On a robot's wrist drive, a ring has to keep a mitre gear at its distance from a ball bearing. Both sit on a 40.02 mm shaft that turns at up to about 1,720 rpm in grease. Measured from the bearing's front face, the shims behind the gear begin at 6.5 mm; the gear pushes back with about 160 N at peak torque. The bearing's inner ring is 47 mm across at its face, and its seal lies outside that. A fixed circlip with a free edge of 55 mm surrounds the place. One goes into each robot, 300 a year.

The ring only passes axial force between two faces, so length and squareness matter and the rest is clearance. It is turned from C45 tube, with both faces cut true to the axis.

Length is 6.5 mm. The shims take up what remains, so it needs no grinding.

The outside is 45 mm. That keeps it on the bearing's inner ring, 1 mm inside its edge and away from the seal, and 5 mm clear of the fixed circlip. The bore is 40.2 mm and slides over the shaft by hand.

All edges have 0.3 mm chamfers. The flat face left is about 240 mm², so 160 N presses with 0.7 MPa and the steel needs no hardening.

CAD program (OpenSCAD, mm):

```openscad
// Nose spacer.

$fn = 96;

CLIP_END = 7;  // DIN 472, 62: from the face that it holds to the end of the seat
SHIM = 0.5;

// shaft, outside, length
shaft = 40;
outside = 45;
long = CLIP_END - SHIM;

bore = shaft + 0.2;
lead = 0.3;

// A half section with every corner chamfered.
module section(outside, bore, long, lead) {
    r = bore / 2;
    R = outside / 2;
    polygon([
        [r + lead, 0], [R - lead, 0],
        [R, lead], [R, long - lead],
        [R - lead, long], [r + lead, long],
        [r, long - lead], [r, lead]
    ]);
}

rotate_extrude()
    section(outside, bore, long, lead);
```
